The elbow of a hanging cutting arm holds two gearboxes with their motors. Datum: the bend axis, and the plane square to it that contains the roll axis.

1. The roll axis passes 130 mm from the bend axis.
2. Bend gearbox: seat 50 to one side of the plane, spigot 124 × 24, eight M6 screws on 135. It needs a grease inlet and outlet.
3. Bend motor: coaxial, seat 20 to the other side, spigot 50, four M5 on 70.
4. Roll gearbox: seat 80 ahead of the bend axis, spigot 56, eight M5 threads on 82, in four evenly spaced pairs with 40° between the two of a pair.
5. Roll motor: 60 square, enters from behind, seats 22 behind the gearbox's seat, spigot 50, four M5 on 70. A cover closes the rear, with four M4 screws on 107.
6. Loads: 418 N m about the bend axis, 80 N m of tilt at the roll gearbox.
7. Keep it light. Twelve a year; no tool over €5,000.

Two round housings at right angles make an awkward block: milled from solid it would start at about 14 kg. At 12 a year a sand pattern with one core is affordable and a die is not. The elbow is therefore cast in A356 on its side, with mostly 2° of draft and 3 mm of stock on the machined faces. All seats are then milled in four set-ups.

The rear of the roll housing is a cup, 118 outside and 96 inside. The 60 mm motor is at most 85 across its corners and passes freely; the wall is 11.

A 22 mm web separates motor and gearbox. Screws from behind pass it into the gearbox, and the motor's M5 threads are in the same web, so both share one support.

Two M8 grease ports open beside the bend motor, 55 mm to each side of the axis. Gauge holes mark the zero of both joints.

The model, in CadQuery:

```python
"""Elbow."""

import math
import cadquery as cq

X = (1, 0, 0)
Y = (0, 1, 0)
Z = (0, 0, 1)
NX = (-1, 0, 0)
NY = (0, -1, 0)
CENTRE = [(0, 0)]


def ring(d, count, first=0):
    return [(d / 2 * math.cos(a), d / 2 * math.sin(a)) for a in (math.radians(first + 360 * k / count) for k in range(count))]


def grid(xs, ys):
    return [(x, y) for x in xs for y in ys]


def seat(origin, z=Z):
    """The plane through origin that looks along z."""
    return cq.Plane(origin=origin, xDir=X if abs(z[0]) < 0.9 else Y, normal=z)


PITCH = {3: 0.5, 4: 0.7, 5: 0.8, 6: 1, 8: 1.25, 10: 1.5, 12: 1.75, 16: 2}
CLEAR = {3: 3.4, 4: 4.5, 5: 5.5, 6: 6.6, 8: 9, 10: 11, 12: 13.5, 16: 17.5}
LEAD_IN = 0.5
EDGE_BREAK = 0.3  # on the rims of the machined faces
SERVO_60 = dict(pilot=50, pilot_l=3, circle=70)
ELBOW_OFFSET = 130
DRAFT = 2
STOCK = 3
ZERO_D, ZERO_DEPTH = 3.5, 6  # the pins of a gauge enter a hole in both links when their joint stands at its zero
GREASE_THREAD, GREASE_WAY = 8, 6.8  # each cycloidal reducer has an inlet and an outlet that take a DIN 71412 nipple
J3 = dict(pilot=124, pilot_l=24, circle=135, count=8, screw=6)
J3_HOUSING_D, J3_FACE, J3_MOTOR_Y, GREASE_PORTS = 158, -50, 20, grid((-55, 55), (0,))
J4 = dict(pilot=56, spots=(*ring(82, 4, -20), *ring(82, 4, 20)), screw=5)
CUP_D = 118
CUP_BORE = 96
CUP_REAR = -50
CUP_FLOOR = 58
CUP_FACE = 80
CUP_CIRCLE = 107
CUP_SCREWS = ring(CUP_CIRCLE, 4, 45)


def holes(face, spots, d, depth, above=0):
    """Cutters that start above the face and end at depth below it."""
    return cq.Workplane(face).workplane(offset=above).pushPoints(spots).circle(d / 2).extrude(-(depth + above))


def tapped(face, spots, m, depth):
    """Blind threads, drilled three pitches deeper."""
    pitch = PITCH[m]
    return holes(face, spots, m, depth).union(holes(face, spots, round(m - pitch, 1), depth + 3 * pitch))


def bore(face, d, depth):
    """A hole with a 90 degree mouth."""
    mouth = cq.Solid.makeCone(d / 2 + LEAD_IN, d / 2, LEAD_IN, face.origin, face.zDir * -1)
    return holes(face, CENTRE, d, depth).union(cq.Workplane(obj=mouth))


def zero_hole(face):
    """A blind hole that ends in the drill's point; face may lie on a round or cast skin."""
    point = cq.Solid.makeCone(ZERO_D / 2, 0, 0.3 * ZERO_D, face.origin - face.zDir * ZERO_DEPTH, face.zDir * -1)
    return holes(face, CENTRE, ZERO_D, ZERO_DEPTH, STOCK).union(cq.Workplane(obj=point))


def section(x, y0, y1, z0, z1, n, slope):
    """The outline across x of a cast link: n is 2 for an ellipse and more for a fuller shape; both halves lean in from the parting."""
    y, half, edges = (y0 + y1) / 2, (y1 - y0) / 2, []
    for high in (z1, z0):
        lean = min(slope * abs(high), 0.6 * half)
        turns = [k * math.pi / 400 for k in range(401)]
        rise = [abs(math.sin(t)) ** (2 / n) if 0 < k < 400 else 0 for k, t in enumerate(turns)]
        fine = [cq.Vector(x, y + (half - lean * r) * math.copysign(abs(math.cos(t)) ** (2 / n), math.cos(t)), high * r) for t, r in zip(turns, rise)]
        run = [0]
        for a, b in zip(fine, fine[1:]):
            run.append(run[-1] + (b - a).Length)
        points, i = [fine[0]], 0
        for k in range(1, 12):
            s = run[-1] * k / 12
            while run[i + 1] <= s:
                i += 1
            points.append(fine[i] + (fine[i + 1] - fine[i]) * ((s - run[i]) / (run[i + 1] - run[i])))
        points.append(fine[-1])
        ways = [cq.Vector(0, -lean, way * high).normalized() * (run[-1] / 12) for way in (1, -1)]
        edges.append(cq.Edge.makeSpline(points, tangents=ways, parameters=list(range(13)), scale=False))
    return cq.Wire.assembleEdges(edges)


def even(rows):
    """Rows at even steps, on curves that pass through the given ones and never overshoot them."""
    steps = [math.hypot(b[0] - a[0], max(abs(v - u) for u, v in zip(a[1:5], b[1:5]))) for a, b in zip(rows, rows[1:])]
    rates = [[(v - u) / h for u, v in zip(a, b)] for a, b, h in zip(rows, rows[1:], steps)]
    slopes = [rates[0], *([2 * p * q / (p + q) if p * q > 0 else 0 for p, q in zip(a, b)] for a, b in zip(rates, rates[1:])), rates[-1]]
    out, count = [], min(max(round(sum(steps) / 20), 5), 40)
    for i in range(count):
        s, k = i * sum(steps) / (count - 1), 0
        while k < len(steps) - 1 and s > steps[k]:
            s, k = s - steps[k], k + 1
        t, h = s / steps[k], steps[k]
        out.append([(1 + 2 * t) * (1 - t) ** 2 * a + t * (1 - t) ** 2 * h * p + t * t * (3 - 2 * t) * b + t * t * (t - 1) * h * q
                    for a, b, p, q in zip(rows[k], rows[k + 1], slopes[k], slopes[k + 1])])
    return out


def flowing(rows, at):
    """A smooth body along the x of the plane at, through rows (x, y0, y1, z0, z1, n)."""
    rows = even(rows)
    near = [(rows[max(k - 1, 0)], rows[min(k + 1, len(rows) - 1)]) for k in range(len(rows))]
    steep = [min(math.hypot(1, max(abs(b[1] - a[1]), abs(b[2] - a[2])) / (b[0] - a[0])), 4) for a, b in near]
    wires = [section(*r, math.tan(math.radians(DRAFT)) * s).moved(cq.Location(at)) for r, s in zip(rows, steep)]
    return cq.Workplane(obj=cq.Solid.makeLoft(wires))


def motor_screws(servo):
    return ring(servo["circle"], 4, 45)


J3_SEAT, J3_MOTOR_SEAT = seat((0, J3_FACE, 0), NY), seat((0, J3_MOTOR_Y, 0), Y)
J4_SEAT, CUP_MOUTH = (seat((x, 0, ELBOW_OFFSET), way) for x, way in ((CUP_FACE, X), (CUP_REAR, NX)))


def case_screws(unit):
    return ring(unit["circle"], unit["count"], 180 / unit["count"])


def elbow_body():
    cup = cq.Workplane(CUP_MOUTH).circle(CUP_D / 2).extrude(CUP_REAR - CUP_FACE).edges("%CIRCLE").chamfer(EDGE_BREAK)

    lean = math.tan(math.radians(DRAFT))
    rim = J3_HOUSING_D / 2 - 2 + STOCK * lean
    housing = (
        cq.Workplane("XY")
        .polyline([
            (0, J3_FACE),
            (rim, J3_FACE),
            (rim - J3_FACE * lean, 0),
            (J3_HOUSING_D / 2 - 14, J3_MOTOR_Y + STOCK),
            (0, J3_MOTOR_Y + STOCK),
        ])
        .close()
        .revolve(360, (0, 0, 0), (0, 1, 0))
        .faces("<Y").edges().chamfer(EDGE_BREAK)
    )

    link = flowing(
        [(40, -52, 58, -30, 17, 3), (75, -44, 64, -32, 28, 3), (115, -42, 70, -40, 40, 3)],
        at=cq.Plane(origin=(0, 0, 0), xDir=Z, normal=Y),
    )
    return cup.union(housing).union(link)


def make_elbow():
    return (
        elbow_body()
        # the cast hollow of the cup and its machined floor
        .cut(holes(CUP_MOUTH, CENTRE, CUP_BORE, CUP_FLOOR - STOCK - CUP_REAR))
        .cut(holes(CUP_MOUTH, CENTRE, CUP_BORE - 2, CUP_FLOOR - CUP_REAR))
        # J3 reducer and motor
        .cut(bore(J3_SEAT, J3["pilot"], J3["pilot_l"] + 2))
        .cut(tapped(J3_SEAT, case_screws(J3), J3["screw"], 14))
        .cut(holes(J3_SEAT, CENTRE, 34, J3_MOTOR_Y - J3_FACE))
        .cut(holes(J3_MOTOR_SEAT, CENTRE, 92, 0, 2 * STOCK))
        .cut(bore(J3_MOTOR_SEAT, SERVO_60["pilot"], SERVO_60["pilot_l"] + 1))
        .cut(tapped(J3_MOTOR_SEAT, motor_screws(SERVO_60), 5, 12))
        .cut(holes(J3_MOTOR_SEAT, GREASE_PORTS, GREASE_WAY, J3_MOTOR_Y - J3_FACE - STOCK, 2 * STOCK))
        .cut(holes(J3_MOTOR_SEAT, GREASE_PORTS, GREASE_THREAD, 12 - STOCK, 2 * STOCK))
        .cut(zero_hole(seat((J3_HOUSING_D / 2 - 2, J3_FACE + 15, 0), X)))
        .cut(zero_hole(seat((CUP_FACE - 11, 0, ELBOW_OFFSET + CUP_D / 2))))
        # J4 reducer and motor
        .cut(bore(J4_SEAT, J4["pilot"], 5))
        .cut(holes(J4_SEAT, CENTRE, SERVO_60["pilot"], CUP_FACE - CUP_FLOOR + STOCK))
        .cut(holes(J4_SEAT, J4["spots"], CLEAR[J4["screw"]], CUP_FACE - CUP_FLOOR))
        .cut(holes(J4_SEAT, motor_screws(SERVO_60), 5, CUP_FACE - CUP_FLOOR))
        .cut(tapped(CUP_MOUTH, CUP_SCREWS, 4, 9))
    )


result = make_elbow()
```
